Every washing line must carry its maker's name, type, year, supply data and mass for as long as it runs. The marking goes on the flat outer face of a portal column, 160 mm wide, centred 2,830 mm above the floor. The lift carriage's rollers run on this face and pass that height, 48 to 74 mm each side of the column's middle, so plate and weld must stay in the 96 mm between their tracks. It needs room for eight lines at a 5 mm pitch, and must survive daily hosing with detergent for ten years. Hands and cloths pass over it during cleaning, so nothing may snag. Five a year, each with its own data.

Printed film or a glued label would lift under daily detergent, so the data goes on a blank of stainless 304, the same metal as the column, which can be welded on without a crevice for screws.

Eight lines at 5 mm need 40 mm, so the plate is 50 mm high. It is 90 mm wide, which leaves 3 mm on each side to the rollers' tracks. The carriage's wheels have 0.65 mm of play, which grows to 1.1 mm at these rollers when the carriage tilts, and the rollers slide 0.5 mm on their axles. That leaves 1.4 mm beside the plate, and 2.4 mm to the rollers' running faces, as their edges are chamfered by 1 mm. So the weld's leg on the column may be 1.5 mm at most. The corners have a radius of 15 mm, so no point is left to catch a cloth.

The sheet is 2 mm thick. It is laser-cut as a plain blank, and each plate's own data is marked on it afterwards.

The model, in CadQuery:

```python
"""Rating plate."""

import cadquery as cq

THIN = 2

result = cq.Workplane("XY").rect(90, 50).extrude(THIN).edges("|Z").fillet(15)
```
